- Four of these sit on every robot, so 160 a year are needed.
- Job: a cheek on the side of a metal fork at the back of the deck. Two cheeks, one on each face of the fork, keep what is laid on it from sliding off sideways, and keep it from rubbing on metal edges.
- Datum: the axis of the 20 mm bar on which the fork is clamped; x along the fork, y up.
- Fork: 50 mm wide, top edge at y 22, end at x 94. Each face has M5 threads at (32, 10) and (84, 12), 12 mm deep.
- The bar runs on past the fork and must stay clear.
- Load: 330 N sideways, spread along the cheek (670 N of cargo on a 30 degree side slope).
- Outdoors, wet and dirty.

Whatever lies on the fork will rub here, so the cheek is acetal: it slides well, takes up little water and does not scratch. A flat shape cut by laser from 6 mm sheet is enough, with two 5.5 mm holes drilled in a jig. The same piece fits both faces of the fork.

The top edge rises to about y 34, up to 12 mm above the fork, and so forms a shallow trough. The side load pushes the cheek away from the fork, so it is held only at its screws, the lower of which lies at y 10, and bends there with 330 × 24 = 7.9 N m at most. Over some 80 mm of length and 6 mm of thickness this is 17 MPa. Close to the screws it may be twice as much, which is still well below the 60 MPa or so at which acetal yields.

The outer end reaches almost 20 mm past the fork and covers its corner. The inner edge begins 13 mm from the bar's axis, which leaves 3 mm to the bar. All corners are rounded by 4 mm or more, so that straps and sleeves do not catch.

CAD program (build123d, mm):

```python
"""Rest blade."""

import math
from functools import cache
from build123d import *

CLEARANCE = {3: 3.4, 4: 4.5, 5: 5.5, 6: 6.6, 8: 9}
BLADE_SCREWS = [(32, 10), (84, 12)]


def outline(points):
    """A closed sketch through corners (x, y) or (x, y, radius)."""
    ends = []
    for before, here, after in zip([points[-1], *points], points, [*points[1:], points[0]]):
        corner, radius = Vector(*here[:2]), here[2] if len(here) > 2 else 0
        back, on = (Vector(*before[:2]) - corner).normalized(), (Vector(*after[:2]) - corner).normalized()
        half = math.radians(back.get_angle(on)) / 2
        reach = radius / math.tan(half)
        ends.append((corner + back * reach, radius and corner + (back + on).normalized() * radius * (1 / math.sin(half) - 1), corner + on * reach))
    edges = []
    for (start, middle, end), following in zip(ends, [*ends[1:], ends[0]]):
        if isinstance(middle, Vector):
            edges.append(Edge.make_three_point_arc(start, middle, end))
        if (following[0] - end).length > 1e-6:
            edges.append(Edge.make_line(end, following[0]))
    return facing_up(edges)


def facing_up(edges):
    face = Face(Wire(edges))
    return face if face.normal_at().Z > 0 else -face


def half_section(points):
    """The half section of a turned piece through (diameter, z) or (diameter, z, chamfer)."""
    spots, out = [Vector(p[0] / 2, 0, p[1]) for p in points], []
    for k, (spot, point) in enumerate(zip(spots, points)):
        neighbours = (spots[k - 1], spots[(k + 1) % len(spots)])
        out += [spot + (other - spot).normalized() * point[2] for other in neighbours] if len(point) > 2 else [spot]
    return Face(Wire.make_polygon(out))


HERE = Location()


def pad(sketch, z0, z1, on=HERE, draft=0, mode=Mode.ADD):
    """Extrudes one sketch or several from z0 to z1; with draft they narrow on the way."""
    faces = [f if z1 > z0 else -f for s in (sketch if isinstance(sketch, list) else [sketch]) for f in s.faces()]
    extrude([on * Pos(0, 0, z0) * f for f in faces], amount=abs(z1 - z0), taper=draft, mode=mode)


def bore(points, steps, on=HERE):
    """Stepped holes: steps are (diameter, z) from the mouth down, with an optional chamfer."""
    tool = Solid.revolve(half_section([(0, steps[0][1]), *steps, (0, steps[-1][1])]), 360, Axis.Z)
    with Locations(*[on * Pos(x, y) for x, y in points]):
        add(tool, mode=Mode.SUBTRACT)


def holes(points, d, top, bottom, on=HERE):
    bore(points, [(d, top), (d, bottom)], on)


@cache
def make_rest_blade():
    with BuildPart() as part:
        pad(outline([(13, -6, 4), (100, 0, 6), (114, 10, 4), (110, 26, 4), (62, 34, 40), (15, 31, 4)]), 0, 6)
        holes(BLADE_SCREWS, CLEARANCE[5], 6, 0)
    return part.part


result = make_rest_blade()
```
